- Keeps glass and copper dust off the screw and rails under a mill's moving table. It stands still while the table runs over it.
- Datum: deck surface, below the screw, in the plane of the machine's front. x is across, y to the rear, z up.
- To be covered: rails from y = 47 to 583, and carriages out to x = ±116. The moving nut carrier reaches z = 36.
- The table's underside is at z = 40. Its posts pass on both sides with inner faces at x = ±128. Their feet pass inward below z = 25.
- The drive block is 56 mm wide, from y = 577 to 634. It is 35 mm high, and 48 mm from y = 626 on.
- M4 threads in the deck at x = ±100, y = 28 and 637.
- It is wiped clean after jobs. 150 a year.

Only 4 mm lies between the nut carrier and the table, so the roof has to be thin and still span 589 mm without touching either. I use 1 mm stainless 304, laser cut and folded. It stands wiping with no coat to wear off. The sheet lies at z = 37.5 to 38.5, with 1.5 mm free on both sides.

A flat sheet of that span would sag about 8 mm under its own weight. Lips 10 mm deep along both edges bring the sag down to about 0.3 mm. They also let dust fall 10 mm clear of the carriages, and end 3.5 mm above the posts' feet. Below them each side stays open, 28.5 mm high, because the feet pass there. Fine dust can still drift in, so vacuum under the cover from both sides whenever it is wiped. At 252 mm wide the cover clears each post by 2 mm.

The ends fold down to feet on the deck, with four 5.5 mm holes that allow for the folds' scatter. A notch 76 mm wide in the rear end lets the tall part of the drive block through.

The model, in OpenSCAD:

```openscad
// Y cover. x and y are the brief's; z = 0 lies 82 below the deck surface.

$fn = 96;
eps = 0.01;

DEPTH = 700;
GROUND_GAP = 70;
BASE_T = 12;
DECK = GROUND_GAP + BASE_T;
THIN = 1;
RELIEF = 1.5;
COVER_HOLE = 5.5;
SEAT = 1;
Y_RAIL_V = 100;
TABLE_H = 41;
Y_COVER_W = 252;
Y_COVER_Y = [38, 627];
Y_COVER_H = TABLE_H - 1.5;
Y_COVER_LIP = 10;
Y_COVER_FOOT = 17;
Y_COVER_NOTCH = 76;

front = Y_COVER_Y[0];
rear = Y_COVER_Y[1];
top = DECK - SEAT + Y_COVER_H;
half = Y_COVER_W / 2 - 2 * THIN;
foot = DECK + THIN;
clear = 2 * THIN + RELIEF;

Y_COVER_HOLES = [for (x = [-Y_RAIL_V, Y_RAIL_V], y = [front - 10, rear + 10]) [x, y]];

// The unit normal on the left of the line from a to b.
function left(a, b) = [a.y - b.y, b.x - a.x] / norm(b - a);

// The arc of a square bend at corner c, between left normals p and q, at depth s in a sheet t thick.
function bend(c, p, q, s, t) =
    let (turn = sign(cross(p, q)),
         centre = c + (turn > 0 ? 2 * t : -t) * (p + q),
         r = turn > 0 ? 2 * t - s : t + s)
    [for (a = [0 : 360 / $fn : 90]) centre - turn * r * (p * cos(a) + q * sin(a))];

// One side of the bent sheet, at depth s.
function side_line(line, s, t) =
    let (n = len(line) - 1,
         lefts = [for (k = [0 : n - 1]) left(line[k], line[k + 1])])
    concat(
        [line[0] + s * lefts[0]],
        [for (k = [1 : n - 1]) each bend(line[k], lefts[k - 1], lefts[k], s, t)],
        [line[n] + s * lefts[n - 1]]
    );

// The section of a bent sheet that lies on the left of a line through the corners.
module folded(line, t) {
    other = side_line(line, t, t);
    polygon(concat(
        side_line(line, 0, t),
        [for (k = [len(other) - 1 : -1 : 0]) other[k]]
    ));
}

// A flange bent down along the right edge of the roof.
module flange(height, t) {
    translate([half, front + clear, top])
        rotate([-90, 0, 0])
            linear_extrude(rear - front - 2 * clear)
                folded([[-t, 0], [2 * t, 0], [2 * t, height]], t);
}

// A roof over the Y screw and both rails, on one foot in front and two behind; the table runs over it.
module y_cover() {
    difference() {
        union() {
            rotate([90, 0, 90])
                linear_extrude(2 * half, center = true)
                    folded([
                        [rear + Y_COVER_FOOT, foot], [rear, foot], [rear, top],
                        [front, top], [front, foot], [front - Y_COVER_FOOT, foot]
                    ], THIN);
            for (side = [0, 1])
                mirror([side, 0, 0])
                    flange(Y_COVER_LIP, THIN);
        }

        // for the drive block
        translate([-Y_COVER_NOTCH / 2, rear - 3 * THIN, DECK - eps])
            cube([Y_COVER_NOTCH, DEPTH - rear + 3 * THIN, top - DECK + 2 * eps]);

        for (p = Y_COVER_HOLES)
            translate([p.x, p.y, foot - THIN - eps])
                cylinder(d = COVER_HOLE, h = THIN + 2 * eps);
    }
}

y_cover();
```
